- Closes a servo's gear room, mounts it in a tray and supports the upper shaft ends. 50,000 a year, IP67.
- Datum: body centre on the joint below, +x to the cable end, z up.
- Output shaft: x 7.7; bush Ø8 x 2 from z 10.7, 208 N; O-ring 6 x 0.8 above it on a Ø5.98 land; Ø5.9 spline leaves upward.
- Long pin: x -0.9, Ø2, ends at 11.8; bush Ø4 x 1.6 from 10.1, 176 N.
- Short pin: x -8.4, Ø2, ends at 11.6, 60 N.
- Label on top at x -5.8: 6.7 x 12.1.
- Output wheel Ø13.8 up to 7.8. Wheel on the long pin: Ø12.03, 8.3 to 9.9.
- Stop pin: Ø2 at radius 4.5 on the output, top at 10.1; stop it 100 degrees either side of +x, 282 N.
- Tray face at 5.1; rubber bushes in 4.5 mm open holes on 39.4 x 8.4.
- Four 1.6 thread-forming screws on 29 x 13.4, up to 5.5.
- Locating lip below: 29.95 x 14.35, 0.8 high.
- Sealing ring round the lip: 0.53 wide and 0.7 high, in a groove 0.75 wide and 0.54 deep in the part below, 30.7 x 15.1 on its middle line, corners cut. This part's flat rim squeezes it 23 %.

The shaft seats, travel stops and mounting ears have to stay in line, so they are one injection moulding in PA6-GF30. The mould parts at mid-thickness of the 2.3 mm ears, and the walls draft both ways from there.

The side walls are about 1.2 mm at the joint, with solid corners for the 1.3 mm screw pilots. A raised pad thickens the 1.1 mm roof to 1.8 mm where the pins need depth. Both pin seats are blind, so they need no seals. The skin over the short pin is only 0.5 mm under the label recess, and about 0.4 mm is left between the recess's corner and the long pin's hole.

A stepped boss holds the output bush in a 7.95 mm seat, with the O-ring in a 7.25 mm seat above it. On the 5.98 mm land that squeezes the ring 21 %. The two stops run into the side walls for support. They are cut back to clear the wheel on the long pin and the bush's way in.

The model, in FreeCAD:

```python
"""Top case. The origin is on the floor under the middle of the servo; the brief's z 0, the joint below, is at UPPER_Z = 19.3 here."""

import math
import FreeCAD as App
import Part
from FreeCAD import Vector

LENGTH, WIDTH, HEIGHT = 32.4, 16.8, 30.8
CORNER_R = 1.0
DRAFT = 0.5
BASE_Z = 0.3  # the servo stands on its four screw heads
UPPER_Z = BASE_Z + 19.0  # joint of middle case and top case
SHOULDER_Z = BASE_Z + HEIGHT
SEAM = 0.1  # edge break on the top case's rim
EAR_Z, EAR_T = BASE_Z + 24.1, 2.3
EAR_SPAN, EAR_W, EAR_CORNER_R, EAR_TIP_R, EAR_EDGE_R, EAR_ROOT_R = 44.6, 16.2, 0.8, 0.3, 0.2, 0.4
MOUNT_X, MOUNT_Y, MOUNT_D, MOUNT_SLOT = 39.4, 8.4, 4.5, 2.6  # mini servo tray pattern, open holes for rubber bushes
PARTING_Z = EAR_Z + EAR_T / 2
SLOPE_X, SLOPE_ANGLE, SLOPE_R = -7.8, 10, 8.0  # the roof falls toward the motor end
BEVEL, BEVEL_R, ROOF_EDGE_R = 1.3, 0.6, 0.4  # and is bevelled at the cable end
OUTPUT_X = 7.7
PAD_Z, PAD_FROM, PAD_TO, PAD_W = SHOULDER_Z + 0.7, -10.7, 14.5, 15.0
LOBE_X, LOBE_R, WIDE_LOBE_R, PAD_CORNER_R, PAD_EDGE_R = -8.4, 4.3, 8.1, 0.4, 0.25
BOSS_D, BOSS_Z, BOSS_EDGE_R = 13.4, PAD_Z + 1.6, 0.5
CROWN_D, CROWN_Z, CROWN_EDGE_R, CROWN_BORE = 10.8, BOSS_Z + 0.5, 0.25, 6.2
LABEL_X = -5.8
LABEL_L = 6.7
LABEL_W = 12.1
LABEL_GAP, LABEL_RECESS, LABEL_RECESS_R = 0.15, 0.3, 0.4
INSIDE_R = 0.4
SCREW_X, SCREW_Y = 29.0, 13.4
CLEAR_D, PILOT_D, PILOT_DEPTH = 1.8, 1.3, 6.5  # the pilot is 0.85 of the screw at its mouth and 0.8 at the screw's tip
RING_L, RING_W, RING_CUT, RING_R = 30.7, 15.1, 4.2, 2.0
GROOVE_W = 0.75
LIP_PLAY = 0.05
LEAD_IN = 0.3
LIP_OUT = -GROOVE_W / 2
ROOM = LIP_OUT + LIP_PLAY
MODULE_3, PINION_3, WHEEL_3, SHIFT_3 = 0.3, 11, 39, 0.45
MODULE_4, PINION_4, WHEEL_4 = 0.4, 10, 33
WHEEL_3_TIP_D = MODULE_3 * (WHEEL_3 + 2 - 2 * SHIFT_3)
LONG_PIN_X = OUTPUT_X - MODULE_4 * (PINION_4 + WHEEL_4) / 2  # carries gears 1 and 3
SHORT_PIN_X = LONG_PIN_X - MODULE_3 * (PINION_3 + WHEEL_3) / 2  # carries gear 2
PIN_D, LONG_PIN_L, SHORT_PIN_L = 2.0, 13.6, 10.5  # push fits, shut in between deck and roof
PIN_END_PLAY = 0.1
PIN_BUSH_D, PIN_BUSH_L, BUSH_CHAMFER = 4.0, 1.6, 0.15  # a bush at each end of the long pin spreads its load on the nylon
BUSH_GRIP = 0.05  # of a pressed bush in its seat
WHEEL_3_T = 1.6
STUB_PROUD = 0.1
PINION_1_L = 4.0
PINION_3_L = 6.05
END_PLAY = 0.08
PASS_GAP = 0.5  # between gears that pass over each other; half of it is left when all end play is taken up
DECK_UNDER_Z = UPPER_Z - 1.8
THRUST_H = 0.15
DECK_Z = DECK_UNDER_Z + PIN_BUSH_L - THRUST_H
GEAR_1_Z = DECK_Z + THRUST_H + END_PLAY
GEAR_3_Z = GEAR_1_Z + PINION_1_L + END_PLAY
CHAMBER_Z = UPPER_Z + 1.1
LONG_PIN_Z, SHORT_PIN_Z = DECK_UNDER_Z, CHAMBER_Z
LOWER_BUSH_L = 3.0
LOWER_BUSH_Z = DECK_Z - LOWER_BUSH_L
FOOT_T = 0.8
POT_Z = LOWER_BUSH_Z - FOOT_T
ROOF_Z, ROOF_BEVEL = SHOULDER_Z - 1.1, BEVEL + 0.6
SEAT_Z, SHORT_SEAT_D, LONG_SEAT_D = GEAR_3_Z + PINION_3_L + END_PLAY, 4.4, 6.4
BUSH_Z = ROOF_Z
BUSH_D = 8.0
BUSH_L = 2.0
BUSH_WAY_D = BUSH_D + LEAD_IN  # its way between the stops
SEAL_SEAT_D = 7.25
SEAL_SEAT_H = 1.05
STOP_ANGLE, STOP_L, STOP_Y, STOP_GAP, STOP_CRADLE = 100, 3.7, 3.7, 0.35, 0.6  # hard stops 10 degrees past the travel
OUTPUT_Z = POT_Z - 2.6  # lower end of the output shaft
WHEEL_TOP = GEAR_3_Z + PINION_3_L - STUB_PROUD - WHEEL_3_T - PASS_GAP - OUTPUT_Z
STOP_PIN_D = 2.0
STOP_PIN_R = 4.5


def lean(height):
    """How far a drafted wall moves over this height."""
    return height * math.tan(math.radians(DRAFT))


def rounded(points, radii):
    """Closed wire through the points, each corner rounded with its radius."""
    corners = []
    for i, (point, radius) in enumerate(zip(points, radii)):
        back = (points[i - 1] - point).normalize()
        ahead = (points[(i + 1) % len(points)] - point).normalize()
        half = back.getAngle(ahead) / 2
        reach = radius / math.tan(half)
        middle = point + (back + ahead).normalize() * (radius / math.sin(half) - radius)
        corners.append((point + back * reach, middle, point + ahead * reach))
    edges = []
    for i, (start, middle, end) in enumerate(corners):
        edges.append(Part.makeLine(corners[i - 1][2], start))
        if radii[i] > 0:
            edges.append(Part.Arc(start, middle, end).toShape())
    return Part.Wire(edges)


def rounded_rectangle(length, width, radius, z, x=0):
    a, b = length / 2, width / 2
    return rounded([Vector(x + a, -b, z), Vector(x + a, b, z), Vector(x - a, b, z), Vector(x - a, -b, z)], [radius] * 4)


def body_plan(z):
    """Outline of the case at height z: widest at the parting plane, nominal at the upper joint."""
    grow = lean(PARTING_Z - UPPER_Z - abs(z - PARTING_Z))
    return rounded_rectangle(LENGTH + 2 * grow, WIDTH + 2 * grow, CORNER_R + grow, z)


def ring_plan(out, z):
    """The sealing ring's path, moved outward by out, at height z."""
    a, b = RING_L / 2 + out, RING_W / 2 + out
    cut = RING_CUT + out * (2 - math.sqrt(2))
    points = [(a, cut - b), (a, b - cut), (a - cut, b), (cut - a, b), (-a, b - cut), (-a, cut - b), (cut - a, -b), (a - cut, -b)]
    return rounded([Vector(x, y, z) for x, y in points], [RING_R + out] * 8)


def screw_places(z):
    return [Vector(i * SCREW_X / 2, j * SCREW_Y / 2, z) for i in (-1, 1) for j in (-1, 1)]


def under_roof(z, bevel):
    """All that lies under a roof at height z, with its slope and its bevel."""
    end, past = LENGTH / 2, 1.0
    fall = (SLOPE_X + end + past) * math.tan(math.radians(SLOPE_ANGLE))
    points = [(-end - past, 0), (end + past, 0), (end + past, z - bevel - past), (end - bevel, z), (SLOPE_X, z), (-end - past, z - fall)]
    profile = rounded([Vector(x, -WIDTH, h) for x, h in points], [0, 0, 0, BEVEL_R, SLOPE_R, 0])
    return Part.Face(profile).extrude(Vector(0, 2 * WIDTH, 0))


def roof_rim(solid):
    """The edges where a solid's roof meets its walls."""
    edges = []
    for face in solid.Faces:
        u0, u1, v0, v1 = face.ParameterRange
        if face.normalAt((u0 + u1) / 2, (v0 + v1) / 2).z > 0.3:
            edges += face.Edges
    return [edge for edge in edges if sum(edge.isSame(other) for other in edges) == 1]


def mounting_ears():
    """Both ears as one plate, with four open holes."""
    ears = Part.Face(rounded_rectangle(EAR_SPAN, EAR_W, EAR_CORNER_R, EAR_Z)).extrude(Vector(0, 0, EAR_T))
    for y in (-MOUNT_Y / 2, MOUNT_Y / 2):
        hole = Part.makeCylinder(MOUNT_D / 2, EAR_T, Vector(MOUNT_X / 2, y, EAR_Z))
        slot = Part.makeBox(EAR_SPAN - MOUNT_X, MOUNT_SLOT, EAR_T, Vector(MOUNT_X / 2, y - MOUNT_SLOT / 2, EAR_Z))
        hole = hole.fuse(slot)
        ears = ears.cut(hole).cut(hole.rotated(Vector(0, 0, 0), Vector(0, 0, 1), 180))
    ears = ears.removeSplitter()
    tips = [
        e for e in ears.Edges
        if abs(e.CenterOfMass.z - PARTING_Z) < 0.01
        and abs(abs(abs(e.CenterOfMass.y) - MOUNT_Y / 2) - MOUNT_SLOT / 2) < 0.01
    ]
    ears = ears.makeFillet(EAR_TIP_R, tips)
    return ears.makeFillet(EAR_EDGE_R, [e for e in ears.Edges if abs(e.CenterOfMass.z - PARTING_Z) > EAR_T / 4])


def ear_blends():
    """The blend at the root of each ear; it follows the body round its corners."""
    top, grow = EAR_Z + EAR_T, lean(PARTING_Z - UPPER_Z) - lean(EAR_T + EAR_ROOT_R)
    outline = rounded_rectangle(LENGTH + 2 * grow, WIDTH + 2 * grow, CORNER_R + grow, top)
    core = Part.Face(outline).extrude(Vector(0, 0, EAR_T / 2))
    a, b = LENGTH / 2 + 2 * EAR_ROOT_R, WIDTH / 2 + 2 * EAR_ROOT_R
    plate = Part.makeBox(2 * a, 2 * b, EAR_ROOT_R, Vector(-a, -b, top - EAR_ROOT_R))
    blends = plate.fuse(core).removeSplitter()
    root = [
        e for e in blends.Edges
        if abs(e.CenterOfMass.z - top) < 0.01
        and abs(e.CenterOfMass.x) < a - EAR_ROOT_R
        and abs(e.CenterOfMass.y) < b - EAR_ROOT_R
    ]
    blends = blends.makeFillet(EAR_ROOT_R, root)
    width = EAR_W - 2 * EAR_EDGE_R
    return blends.common(Part.makeBox(EAR_SPAN, width, 2 * EAR_T, Vector(-EAR_SPAN / 2, -width / 2, top - EAR_T)))


def bush_seat(x, z, diameter, length, lead_in):
    """Room for a bush or a pin that enters at height z and goes up, with its lead-in."""
    seat = Part.makeCylinder(diameter / 2, length, Vector(x, 0, z))
    return seat.fuse(Part.makeCone(diameter / 2 + lead_in, diameter / 2, lead_in, Vector(x, 0, z)))


def roof_pad():
    """The raised pad with its two lobes, the label's recess and the stepped output boss."""
    foot = SHOULDER_Z - BEVEL - 0.5
    height = PAD_Z - foot
    pad = Part.makeBox(PAD_TO - PAD_FROM, PAD_W, height, Vector(PAD_FROM, -PAD_W / 2, foot))
    lobe = Part.makeCylinder(LOBE_R, height, Vector(LOBE_X, 0, foot))
    wide_lobe = Part.makeCylinder(WIDE_LOBE_R, height, Vector(OUTPUT_X, 0, foot))
    wide_lobe = wide_lobe.common(Part.makeBox(2 * LENGTH, PAD_W, height, Vector(-LENGTH, -PAD_W / 2, foot)))
    pad = pad.fuse(lobe).fuse(wide_lobe).removeSplitter()
    corners = [
        e for e in pad.Edges
        if abs(e.CenterOfMass.z - (foot + PAD_Z) / 2) < 0.01
        and min(abs(e.CenterOfMass.x - PAD_FROM), abs(e.CenterOfMass.x - PAD_TO)) < 0.01
    ]
    pad = pad.makeFillet(PAD_CORNER_R, corners)
    pad = pad.makeFillet(PAD_EDGE_R, [e for e in pad.Edges if e.CenterOfMass.z > PAD_Z - 0.01])
    for diameter, under, top, edge in ((BOSS_D, PAD_Z, BOSS_Z, BOSS_EDGE_R), (CROWN_D, BOSS_Z, CROWN_Z, CROWN_EDGE_R)):
        step = Part.makeCylinder(diameter / 2, top - under, Vector(OUTPUT_X, 0, under))
        step = step.makeFillet(edge, [e for e in step.Edges if e.CenterOfMass.z > top - 0.01])
        pad = pad.fuse(step).removeSplitter()
    label = rounded_rectangle(LABEL_L + 2 * LABEL_GAP, LABEL_W + 2 * LABEL_GAP, LABEL_RECESS_R, PAD_Z, LABEL_X)
    return pad.cut(Part.Face(label).extrude(Vector(0, 0, -LABEL_RECESS)))


def travel_stops(z):
    """The two travel stops: each runs into a side wall, cradles the stop pin, and stands clear of the third wheel and of the bush's way in."""
    pin_x, pin_y = OUTPUT_X + STOP_PIN_R * math.cos(math.radians(STOP_ANGLE)), STOP_PIN_R * math.sin(math.radians(STOP_ANGLE))
    height = PAD_Z - z
    x = pin_x - STOP_PIN_D / 2 + STOP_CRADLE - STOP_L
    stops = []
    for side, y in ((1, STOP_Y), (-1, -WIDTH / 2)):
        stop = Part.makeBox(STOP_L, WIDTH / 2 - STOP_Y, height, Vector(x, y, z))
        stop = stop.cut(Part.makeCylinder(STOP_PIN_D / 2, height, Vector(pin_x, side * pin_y, z)))
        stop = stop.cut(Part.makeCylinder(WHEEL_3_TIP_D / 2 + STOP_GAP, height, Vector(LONG_PIN_X, 0, z)))
        stop = stop.cut(Part.makeCylinder(BUSH_WAY_D / 2, height, Vector(OUTPUT_X, 0, z)))
        stops.append(stop)
    return stops


def gear_room():
    """The room inside the top case, less its pin seats and travel stops."""
    stop_z = OUTPUT_Z + WHEEL_TOP + STOP_GAP
    height = ROOF_Z - UPPER_Z + 1
    room = Part.makeLoft([ring_plan(ROOM, UPPER_Z), ring_plan(ROOM - lean(height), UPPER_Z + height)], True, True)
    room = room.common(under_roof(ROOF_Z, ROOF_BEVEL))
    room = room.makeFillet(INSIDE_R, roof_rim(room))
    for x, diameter in ((LONG_PIN_X, LONG_SEAT_D), (SHORT_PIN_X, SHORT_SEAT_D)):
        room = room.cut(Part.makeCylinder(diameter / 2, PIN_BUSH_L, Vector(x, 0, SEAT_Z)))
    for stop in travel_stops(stop_z):
        room = room.cut(stop)
    return room


def make_top_case():
    # Shell, drafted both ways from the middle of the ears
    case = Part.makeLoft([body_plan(PARTING_Z), body_plan(PAD_Z)], True, True)
    case = case.common(under_roof(SHOULDER_Z, BEVEL))
    case = case.makeFillet(ROOF_EDGE_R, roof_rim(case))
    lower = Part.makeLoft([body_plan(UPPER_Z), body_plan(PARTING_Z)], True, True)
    lower = lower.makeChamfer(SEAM, [e for e in lower.Edges if e.CenterOfMass.z < UPPER_Z + 0.01])
    for part in (lower, mounting_ears(), ear_blends(), roof_pad()):
        case = case.fuse(part).removeSplitter()

    cuts = [gear_room()]
    # Seats of the bush and the output ring, and the spline's way out
    cuts += [
        bush_seat(OUTPUT_X, BUSH_Z, BUSH_D - BUSH_GRIP, BUSH_L, BUSH_CHAMFER),
        Part.makeCylinder(SEAL_SEAT_D / 2, BUSH_L + SEAL_SEAT_H, Vector(OUTPUT_X, 0, BUSH_Z)),
        Part.makeCylinder(CROWN_BORE / 2, CROWN_Z - BUSH_Z, Vector(OUTPUT_X, 0, BUSH_Z)),
        Part.makeCone(SEAL_SEAT_D / 2 + LEAD_IN / 2, SEAL_SEAT_D / 2, LEAD_IN, Vector(OUTPUT_X, 0, BUSH_Z + BUSH_L)),
    ]
    # Blind seats of the long pin's bush and of the short pin
    cuts += [
        bush_seat(LONG_PIN_X, SEAT_Z, PIN_BUSH_D - BUSH_GRIP, PIN_BUSH_L, BUSH_CHAMFER),
        Part.makeCylinder(PIN_D / 2 + PIN_END_PLAY, LONG_PIN_Z + LONG_PIN_L + PIN_END_PLAY - SEAT_Z, Vector(LONG_PIN_X, 0, SEAT_Z)),
        bush_seat(SHORT_PIN_X, SEAT_Z, PIN_D, SHORT_PIN_Z + SHORT_PIN_L + PIN_END_PLAY - SEAT_Z, LEAD_IN),
    ]
    # Pilot holes of the thread-forming screws
    for place in screw_places(UPPER_Z):
        cuts.append(Part.makeCone(PILOT_D / 2 + lean(PILOT_DEPTH / 2), PILOT_D / 2 - lean(PILOT_DEPTH / 2), PILOT_DEPTH, place))
        cuts.append(Part.makeCone(CLEAR_D / 2, CLEAR_D / 2 - LEAD_IN, LEAD_IN, place))
    for tool in cuts:
        case = case.cut(tool)
    return case.removeSplitter()


result = make_top_case()
Part.show(result)
```
